Between its two end wheels, the lower run of a robot's track belt needs rollers to press it on the glass.

1. The roller turns on two ball bearings, 12 × 28 × 8. Their inner rings are held on a steel axle between 29 and 37 mm either side of the middle.
2. The belt is 90 mm wide. The tips of its teeth run 27.8 mm from the axle's centre. A rib 10 mm wide along its middle stands 1.7 mm higher than the tips.
3. Side plates stand 51.5 mm either side of the middle.
4. One roller may carry 220 N where the track crosses a panel's frame, at about 230 rpm.
5. Wet grit; up to 60 °C in the sun. The bearings must never be squeezed endways.
6. 1200 a year, light and quiet on the belt's teeth.

The roller is acetal, which is light, runs quietly on the teeth and takes up little water. Its wall over the bearings is nearly 14 mm thick. Moulded, that would sink and need a tool; turned from rod, it is true.

The outside is 55.6 mm, to meet the tooth tips, and 74 mm long, flush with the bearings. A groove 12 mm wide and 2.3 mm deep clears the rib by 0.6 mm.

Heat decides the seats. From 20 to 60 °C the 57.5 mm between them grows by 0.25 mm, the steel axle by only 0.04. One seat is therefore 8 mm deep and the other 8.5, which leaves 0.5 mm behind that bearing's outer ring. The seats are bored 0.1 mm under size. At 60 °C that press is gone, and the rings held on the axle then keep the bearings in place.

CAD program (build123d, mm):

```python
"""Support roller."""

from build123d import *

CHAMFER = 0.5
BEARING_D = 28
BEARING_W = 8
BEARING_SHOULDER = 23
BEARING_FLOAT = 0.5  # behind the outer ring of the bearing at +z, so that heat doesn't clamp the balls
METAL_PRESS, PLASTIC_PRESS = 0.016, 0.1  # how much smaller than its bearing a seat is bored
ROLLER_D = 55.6
ROLLER_GROOVE_D = 51
ROLLER_EDGE = 1
BELT_W = 90
RIB_GROOVE_W = 12
RECESS = 8
HUB_L = BELT_W - 2 * RECESS


def half_section(points):
    """The (r, z) outline of a turned piece."""
    with BuildSketch(Plane.XZ) as section:
        Polygon(*points, align=None)
    return section.sketch


def tube_outline(outer, inner, low, high, edge=CHAMFER):
    return [(inner / 2, low), (outer / 2 - edge, low), (outer / 2, low + edge), (outer / 2, high - edge), (outer / 2 - edge, high), (inner / 2, high)]


def bearing_seat(end, press=METAL_PRESS, deep=BEARING_W):
    """The seat of a 6001 bearing in a face at z = end."""
    seat = (BEARING_D - press) / 2
    return [(seat + CHAMFER, end), (seat, end - CHAMFER), (seat, end - deep), (BEARING_SHOULDER / 2, end - deep)]


def hub_seat(side, press=METAL_PRESS):
    """A seat of the roller. The bearing at -z stops on the hub's shoulder; the one at +z is pressed by both rings, and stops on the axle's."""
    return [(r, side * z) for r, z in bearing_seat(HUB_L / 2, press, BEARING_W + BEARING_FLOAT if side > 0 else BEARING_W)]


def hub_seats(press=METAL_PRESS):
    return [(0, HUB_L / 2), *hub_seat(1, press), *hub_seat(-1, press)[::-1], (0, -HUB_L / 2)]


with BuildPart() as roller:
    revolve(half_section(tube_outline(ROLLER_D, 0, -HUB_L / 2, HUB_L / 2, ROLLER_EDGE)), Axis.Z)
    revolve(half_section(hub_seats(PLASTIC_PRESS)), Axis.Z, mode=Mode.SUBTRACT)
    with BuildSketch():
        Circle(ROLLER_D)
        Circle(ROLLER_GROOVE_D / 2, mode=Mode.SUBTRACT)
    extrude(amount=RIB_GROOVE_W / 2, both=True, mode=Mode.SUBTRACT)

result = roller.part
```
